- Landing spreads a drone's leaning legs. This part ties a left and a right leg together, and helps to carry the spray pump.
- Datum: the drone's middle; x right, at this part's own height.
- Leg axes cross that height at x = ±234.7. The legs are 18 mm tubes and lean inward by 20.5 degrees toward the top.
- A tee clamp on each leg takes an 18 mm tube. Its pins, 3.8 mm across and 2 mm long, enter from front and rear, 29 mm inward from the leg's axis.
- A pump clamp at x = -116 has the same pins, from above and below.
- Loads: 144 N of pull in a hard landing; half of a 0.5 kg pump unit.
- Mud, water, pesticide. 4,000 a year.

The clamps set an 18 mm outside, so I use aluminium 6061-T6 tube, sawn and cross-drilled. With a 1.5 mm wall, 65 mm² remain beside a pin hole, and 144 N gives 2.2 MPa. The pull is therefore no concern, and the 2 mm pins reach right through the wall.

The length is 441.3 mm, so each end stops 14 mm from its leg's axis. The leg leans toward the brace at the top, where that leaves only 1 mm between the tubes. A longer brace would soon touch.

All holes are 4.2 mm and go through both walls. Those for the tees are 15 mm from the ends, drilled front to rear. The pump's is vertical, 116 mm from the middle. I drill a second one at the same distance on the other side, so that the brace fits either way round.

CAD program (build123d, mm):

```python
"""Brace."""

import math
from build123d import *

def tan(a):
    return math.tan(math.radians(a))


LEG_D = 18
LEG_WALL = 1.5
LEG_LEAN = 20.5
SKID_X = 293
FOAM_D = 28
SKID_Z = FOAM_D / 2
BRACE_Z = 170
TEE_PIN_S = 29
BRACE_GAP = 14
SMALL_PIN_HOLE = 4.2


def leg_x(z):
    return SKID_X - (z - SKID_Z) * tan(LEG_LEAN)


BRACE_L = 2 * (leg_x(BRACE_Z) - BRACE_GAP)
PUMP_X = -116
ALONG_X, ALONG_Y = Plane.YZ, Plane.ZX
CUT = Mode.SUBTRACT


def post(d, z0, z1, at=((0, 0),), draft=0, plane=Plane.XY, mode=Mode.ADD):
    """Round bosses or holes from z0 to z1: d across at z1, wider by the draft at z0."""
    r0, r1 = d / 2 + abs(z1 - z0) * tan(draft), d / 2
    with Locations(plane), Locations(*[(x, y, (z0 + z1) / 2) for x, y in at]):
        if draft:
            Cone(*((r0, r1) if z1 > z0 else (r1, r0)), abs(z1 - z0), mode=mode)
        else:
            Cylinder(r1, abs(z1 - z0), mode=mode)


def tube(d, wall, length, holes_z=(), holes_y=()):
    """A tube along x from 0, drilled across; holes are (x, diameter)."""
    with BuildPart() as p:
        post(d, 0, length, plane=ALONG_X)
        post(d - 2 * wall, 0, length, plane=ALONG_X, mode=CUT)
        for x, hole in holes_z:
            post(hole, -d, d, [(x, 0)], mode=CUT)
        for x, hole in holes_y:
            post(hole, -d, d, [(0, x)], plane=ALONG_Y, mode=CUT)
    return p.part


BRACE_HOLES = dict(holes_z=[(BRACE_L / 2 + x, SMALL_PIN_HOLE) for x in (PUMP_X, -PUMP_X)],
                   holes_y=[(x, SMALL_PIN_HOLE) for x in (TEE_PIN_S - BRACE_GAP, BRACE_L - TEE_PIN_S + BRACE_GAP)])

result = tube(LEG_D, LEG_WALL, BRACE_L, **BRACE_HOLES)
```
